- Job: a removable hood that keeps rain and spray off the electronics in the hub of a crop-spraying quadcopter.
- Datum: hub centre, at the height of the arms' axes; x points to the rear.
- Four arm tubes, 30 mm across, leave on the diagonals at height 0.
- Inside: an octagonal plate, 90 mm from centre to its sides and 103 mm to its corner faces, top at 19; a radio up to height 31.
- Four support posts with 16 mm heads at (±76, ±24), tops at 35.8, carry it. Their lower ends snap into rubber grommets in the plate, and pull out by hand.
- Four battery leads of 4.5 mm leave toward −y at height 3, between x = 10 and 30.
- An 8 mm panel lamp looks to the rear at y = −8, height 12.
- A camera stands at the front edge, its top at −10; two cables enter beside it.
- Environment: sun, farm chemicals, hose water.
- 200 a year; cheap tooling.

At 200 a year an injection mould isn't worth its price, so the cover is vacuum-formed over a raised tool. ASA stands sunlight.

The shape is an octagon, 96 mm to its sides and 108.5 mm to its corner faces at the rim. The wall is drawn as an even 2.2 mm, but the sheet thins as it stretches: roof and sides together have about 1.9 times the area of the outline. So it takes a sheet of about 4 mm to leave 2.2 mm on average, with more on the roof and less on the sides. The tool sets the inside, so any extra thickness lies outside. With 3° of draft the cover leaves the tool freely, and still clears the plate by about 2 mm. The upright edges have R5 and the top edge R4.

The roof's outside is at 38, so its inside meets the posts at 35.8, where they are cemented on, and clears the radio by almost 5 mm. The rim ends at −9, 1 mm above the camera, and the two cables slip in under it.

All openings are cut after forming. Arches 32 mm wide leave 1 mm round the upper half of each tube, and up to 4 mm beside it at the rim. They and the 24 mm lead notch are open at the rim, so the cover lifts straight off. The lamp's hole is 8.3 mm.

The cover sheds rain and falling spray, but a hose reaches further. Left bare, about 350 mm² of the notch would stay open round the leads, and the gap round each tube. So both are filled with soft closed-cell EPDM foam. A strip 2 mm thick and 10 mm wide is wound round each tube where the arch crosses it, and is squeezed to 1 mm; in the lowest 3 mm of the arch it leaves up to 1.6 mm open on each side. A block 26 mm wide, 19 mm high and 8 mm thick, with a 4 mm hole for each lead, 5 mm apart and slit from below, fills the notch. The foam stays on the tubes and leads when the cover lifts off. It presses with up to 0.1 N/mm² on four edges of 32 × 2.2 mm, so it lifts the cover with up to 28 N, or 7 N a post, which the snaps must hold.

The underside is open, and the cover can't close it. The hub's designer is asked for a pan under the lower plate: walls of 1.5 mm, 92.5 mm to the outside of its sides and 105 mm to its corner faces, from height −1 down to a floor at −27. It then stands about 1 mm inside the cover and overlaps it by 8 mm, with the same foam between. It needs cut-outs of R16 for the tubes, which press on the same strips and close what these leave open at the cover's rim, seals at the camera, the aerials and every cable, and a small drain that also lets air in and out. The closed hub runs warmer, which its designer has to check.

Without the pan a hose still wets the electronics from below. Until it is fitted, and a hub has stayed dry inside under a hose with its cover held by the snaps alone, the hub may only be wiped clean.

The part in FreeCAD (millimetres):

```python
"""Cover."""

import math
import FreeCAD as App
import Part
from FreeCAD import Vector

COVER_HALF, COVER_CORNER = 96, 108.5  # centre to a long side and to a corner face, at the rim
COVER_RIM, COVER_TOP = -9, 38
COVER_WALL = 2.2
COVER_DRAFT = 3
COVER_EDGE, COVER_UPRIGHT_R = 4, 5
ARCH_W = 32  # leaves 1 mm round each tube's upper half, for foam 2 mm thick
LEAD_NOTCH_X, LEAD_NOTCH_W, LEAD_NOTCH_TOP, LEAD_NOTCH_R = 20, 24, 9, 6
LAMP_Y = -8
LAMP_Z = 12
LAMP_HOLE = 8.3


def octagon(half, corner, z):
    """Square with its corners cut off, by the distances of its sides from the centre."""
    k = corner * math.sqrt(2) - half
    points = [(half, -k), (half, k), (k, half), (-k, half),
              (-half, k), (-half, -k), (-k, -half), (k, -half)]
    return Part.makePolygon([Vector(x, y, z) for x, y in points + points[:1]])


def cover_form(inset, rim=COVER_RIM):
    """The cover's solid form, set in by a wall's thickness."""
    lean = math.tan(math.radians(COVER_DRAFT))
    outlines = []
    for z in (rim, COVER_TOP - inset):
        less = inset + (z - COVER_RIM) * lean
        outlines.append(octagon(COVER_HALF - less, COVER_CORNER - less, z))
    form = Part.makeLoft(outlines, True, True)
    uprights = [e for e in form.Edges if e.BoundBox.ZLength > 1]
    form = form.makeFillet(COVER_UPRIGHT_R - inset, uprights)
    top = max(form.Faces, key=lambda f: f.CenterOfMass.z)
    return form.makeFillet(COVER_EDGE - inset, top.Edges)


cover = cover_form(0).cut(cover_form(COVER_WALL, COVER_RIM - 1))

# arches over the root tubes
r = ARCH_W / 2
reach = COVER_CORNER + 2
arc = Part.Arc(Vector(-reach, r, 0), Vector(-reach, 0, r), Vector(-reach, -r, 0)).toShape()
legs = Part.makePolygon([
    Vector(-reach, -r, 0),
    Vector(-reach, -r, -ARCH_W),
    Vector(-reach, r, -ARCH_W),
    Vector(-reach, r, 0),
])
arch = Part.Face(Part.Wire([arc] + legs.Edges)).extrude(Vector(2 * reach, 0, 0))
for angle in (45, -45):
    cover = cover.cut(arch.rotated(Vector(0, 0, 0), Vector(0, 0, 1), angle))

# way out for the battery leads, filled by a foam block
notch = Part.makeBox(LEAD_NOTCH_W, 10, 30,
                     Vector(LEAD_NOTCH_X - LEAD_NOTCH_W / 2, -COVER_HALF - 2, LEAD_NOTCH_TOP - 30))
notch = notch.makeFillet(LEAD_NOTCH_R, [e for e in notch.Edges if e.BoundBox.YLength > 1
                                        and e.BoundBox.XLength < 1 and e.BoundBox.ZLength < 1])
cover = cover.cut(notch)

lamp_hole = Part.makeCylinder(LAMP_HOLE / 2, 10, Vector(COVER_HALF - 8, LAMP_Y, LAMP_Z), Vector(1, 0, 0))
cover = cover.cut(lamp_hole)

result = cover
Part.show(result)
```
